Closes the top of an amplifier cabinet beside a feeder bay.

- Datum: the bay wall's face on the bay side (x), its top (z), and the equipment rack's rear face (y).
- Bay wall: 20 mm thick, with M5 threads at x 10, y 37, 201 and 365.
- Rack: its 4 mm top edge supports the lid at z 74, from x 82 to 438. A shelf at the same height begins at y 395.
- Outer cover at x 460.
- A placement head passes above. Its nozzle wheel, 88 mm in radius with parts, has its axis along y and comes as close as x -23, z 92.
- Sixteen leads of 4 to 8 mm rise through the lid in one row along y at x 397, 9 mm apart, from y 245.
- Warm air must get out. Dropped screws and parts must not get in.
- 300 a year.

The passing wheel reaches x = -23 + 88 = 65 and dips below the level of the rack's top. A flat lid at that height would be struck, so the lid lies on the bay wall first and steps up 74 mm at x = 76, 11 mm clear of the wheel.

That step also solves the venting. Its 25 upright slots, 5 x 48 mm, give about 6,000 mm² for warm air, and a dropped screw can't fall through a vertical face.

The leads pass through one slot, 160 x 20 mm, long enough for the whole row and for an edge guard. But this slot lies flat, and beside leads of at most 8 mm a guard that only lined its rim would leave 6 mm or more open on each side, less the guard's thickness, and let dropped screws and parts into the cabinet. The guard's designer is therefore asked for a rubber membrane that closes the whole slot, with sixteen holes to the leads' own sizes, 9 mm apart from y 245, each slit to let the lead's end through. The guard's lower lip is to be 1 mm wide at the shelf's end, because the shelf begins 2 mm beyond the slot. Until such a guard is fitted, the slot lets dropped screws and parts in, and the lid misses that need. The lid is 402 mm long in y, so it covers the rack's edge at one end and overlaps the shelf by 7 mm at the other. Three screws on the bay wall hold it.

It is 2 mm galvanised DX51D, laser cut with two bends; the step stiffens it, and it needs no paint.

CAD program (CadQuery, mm):

```python
"""Rear lid, in the machine's coordinates: the brief's datum lies at x 108, y 595, z 930. It is drawn at negative y, then mirrored."""

import cadquery as cq

CLEARANCE = {5: 5.5}  # ISO 273, medium

RIGHT = 570
BAY_RIGHT = 108
BAY_BACK = 380
CONSOLE_Y = 1000  # where the consoles begin
SKIN = 2
PLATE = 20
WALL_TOP = 930
INSIDE_R = RIGHT - SKIN
PILLAR = 200
PILLAR_Y = -BAY_BACK - PILLAR / 2
LID_Z, LID_STEP = 1004, 186  # lids and shelves close the cabinets below this height; beside the bays they step down for the heads
BEAM_LANE = 505
RACK = 4
RACK_SPACER = 15
RACK_Y = PILLAR_Y - PILLAR / 2 - RACK_SPACER - RACK
LID_Y, LID_SLOT, LID_SLOT_Y = (3 - CONSOLE_Y, RACK_Y + RACK), 20, (-988, -828)  # the trailing leads leave by the rear lid's slot
LID_FIX = [(BAY_RIGHT + PLATE / 2, y) for y in (-960, -796, -632)]

INNER = SKIN  # bend radii
OUTER = INNER + SKIN
VENTS = 25


def cabinet_lid():
    """Its vents lie in the upright step, so that nothing falls through them."""
    back = LID_STEP - SKIN
    length = LID_Y[1] - LID_Y[0]
    middle = (LID_Y[0] + LID_Y[1]) / 2

    lid = (
        cq.Workplane("XZ", origin=(0, LID_Y[1], 0))
        .moveTo(BAY_RIGHT, WALL_TOP)
        .lineTo(LID_STEP - OUTER, WALL_TOP)
        .tangentArcPoint((LID_STEP, WALL_TOP + OUTER), relative=False)
        .lineTo(LID_STEP, LID_Z - INNER)
        .tangentArcPoint((LID_STEP + INNER, LID_Z), relative=False)
        .lineTo(INSIDE_R - 2, LID_Z)
        .lineTo(INSIDE_R - 2, LID_Z + SKIN)
        .lineTo(back + OUTER, LID_Z + SKIN)
        .tangentArcPoint((back, LID_Z + SKIN - OUTER), relative=False)
        .lineTo(back, WALL_TOP + SKIN + INNER)
        .tangentArcPoint((back - INNER, WALL_TOP + SKIN), relative=False)
        .lineTo(BAY_RIGHT, WALL_TOP + SKIN)
        .close()
        .extrude(length)
    )

    bottom, top = WALL_TOP + 14, LID_Z - 12
    vents = (
        cq.Workplane("YZ", origin=(back, middle, (bottom + top) / 2))
        .rarray((length - 2 * 21) / (VENTS - 1), 1, VENTS, 1)
        .rect(5, top - bottom)
        .extrude(SKIN)
        .edges("|X")
        .fillet(2)
    )
    holes = (
        cq.Workplane("XY", origin=(0, 0, WALL_TOP))
        .pushPoints(LID_FIX)
        .circle(CLEARANCE[5] / 2)
        .extrude(SKIN)
    )
    return lid.cut(vents).cut(holes)


def lid_slot():
    return (
        cq.Workplane("XY", origin=(BEAM_LANE, sum(LID_SLOT_Y) / 2, LID_Z))
        .rect(LID_SLOT, LID_SLOT_Y[1] - LID_SLOT_Y[0])
        .extrude(SKIN)
        .edges("|Z")
        .fillet(6)
    )


def make_rear_lid():
    return cabinet_lid().cut(lid_slot()).mirror("XZ")


result = make_rear_lid()
```
